When a pipette's plunger is pressed home and twisted 45°, this part must turn with it and move a sliding lock by 2.5 mm, both ways. It stands on a steel nut, 8 mm across flats, round a 5 mm tube; heights count from the nut's top. A spring of 7.2 mm outside diameter presses it down with 9 to 18 N, and carries an 8 mm stop ring that comes down to 8.4 mm. An 8 mm collar follows the ring, with a cross pin 1.5 mm thick and 10 mm long. The pin's axis is at 16.2 mm at the end of the measuring stroke, where it must still be free, and at 13.2 mm when home. A second spring, 10.9 mm inside and 11.9 mm outside, needs a seat at 13.2 mm. The lock offers a fork 2.3 mm high, about 10.8 to 13.1 mm up when locked, reaching in to 7.2 mm from the axis. On the side away from the fork, the ejector's two posts come within 5 mm of the axis up to 3.7 mm, and their rods within 6.4 mm higher up. 5,000 a year.

The springs and the collar lie on one axis, so the part is a sleeve round them. Its 1 mm floor carries the first spring in a 7.4 mm bore. Above 7.9 mm the bore is about 8.2 mm, for the stop ring and the collar.

Two slots, 1.7 mm wide, open at the top and take the cross pin. The sleeve ends at 15.2 mm, 0.25 mm below the pin at the end of the measuring stroke, so the pin enters only on the way home. The slots flare at the mouth to help it in. The second spring sits on an outside shoulder at 13.2 mm.

A helical vane does the lifting. For 2.5 mm in 45° it rises 20 mm a turn. It is 1.3 mm thick, reaches 9 mm from the axis and covers 66°, so the fork stays on it throughout the turn.

The springs press the sleeve on the nut while it turns, which calls for low friction: acetal. It is moulded, parted along the vane and at the spring's shoulder.

The part in CadQuery (millimetres):

```python
"""Lock cam. A sleeve that the 7.2 mm spring holds down on the nut. The cross pin enters its slots below the end of the measuring stroke.

Z counts from the ends of the pipette's tip fittings: the nut's top, the brief's zero, is at Z = 114.3.
"""

import math
import cadquery as cq

PISTON_D = 2.5  # ground stainless steel
MM_PER_UL = 4 / (math.pi * PISTON_D**2)
STROKE = 50 * MM_PER_UL
BLOW_OUT = 3
TWIST = 45
TRAVEL = STROKE + BLOW_OUT
CAM_FLOOR = 1.5
NOSE_H = 11.4
PLATE_R = 6.1
PLATE_T = 1.5
DATUM_Z = 187.6
STAGE = CAM_FLOOR + NOSE_H + PLATE_T
FOLLOWERS = [DATUM_Z - STAGE, DATUM_Z - 2 * STAGE - 9 * MM_PER_UL, DATUM_Z - 3 * STAGE - 9.9 * MM_PER_UL]
TAIL_D = 5
PIN_D = 1.5
PIN_L = 10
PIN_RISE = 3.3
COLLAR_D = 8
COLLAR_L = 5
RING_BORE = TAIL_D + 0.1
COLLAR_Z = FOLLOWERS[2] - COLLAR_L
PIN_Z, STEP_Z = COLLAR_Z + PIN_RISE, COLLAR_Z - STROKE
SLOT_Z = (PIN_Z - TRAVEL + 0.05, PIN_Z + 2.4)
SEAT_NUT_Z, SEAT_NUT_T = 111.8, 2.5
LOCK_LIFT = 2.5
LOCK_CAM_Z, LOCK_CAM_FLOOR, STACK_SEAT, LOCK_CAM_TOP = SEAT_NUT_Z + SEAT_NUT_T, 1, STEP_Z + 0.3, STEP_Z + 2.3
VANE_R, VANE_T, VANE_Z, VANE_ANGLES, VANE_LEAD = 9, 1.3, 122.5, (5, 71), LOCK_LIFT * 360 / TWIST


def revolved(*outline):
    """A body of revolution about Z from (radius, z) corners."""
    return cq.Workplane("XZ").polyline(outline).close().revolve(360, (0, 0), (0, 1))


def across(outline, width):
    """A prism along X from (y, z) corners."""
    return cq.Workplane("YZ").polyline(outline).close().extrude(width / 2, both=True)


def vane_z(angle):
    """The height of the vane's underside when locked."""
    return VANE_Z + VANE_LEAD * (angle - VANE_ANGLES[0]) / 360


def helical(inner, outer, low, high):
    """A rectangular section carried along the lock cam's helix; heights count from the vane's underside."""
    start, end = VANE_ANGLES
    helix = cq.Wire.makeHelix(VANE_LEAD, vane_z(end) - VANE_Z, outer)
    return (
        cq.Workplane("XZ")
        .polyline([(inner, low), (outer, low), (outer, high), (inner, high)])
        .close()
        .sweep(helix, isFrenet=True)
        .rotate((0, 0, 0), (0, 0, 1), start)
        .translate((0, 0, VANE_Z))
    )


low, floor, band, top = LOCK_CAM_Z, LOCK_CAM_Z + LOCK_CAM_FLOOR, VANE_Z - 0.3, LOCK_CAM_TOP
bore, tail, slot, foot = COLLAR_D / 2 + 0.12, RING_BORE / 2 + 0.05, PIN_D / 2 + 0.1, SLOT_Z[0] - 1
half = [(slot, foot), (slot + 0.02, top - 1), (slot + 0.7, top)]

result = (
    revolved((tail, low), (4.55, low), (4.62, 119), (5.05, band - 1), (PLATE_R - 0.05, band), (PLATE_R, STACK_SEAT), (5.33, STACK_SEAT), (5.3, top),
             (bore + 0.08, top), (bore, band), (3.75, 119.3), (3.7, floor), (tail, floor))
    .union(helical(PLATE_R - 0.5, VANE_R, 0, VANE_T))
    .cut(across(half + [(-y, z) for y, z in half[::-1]], PIN_L + 0.8))
)
```
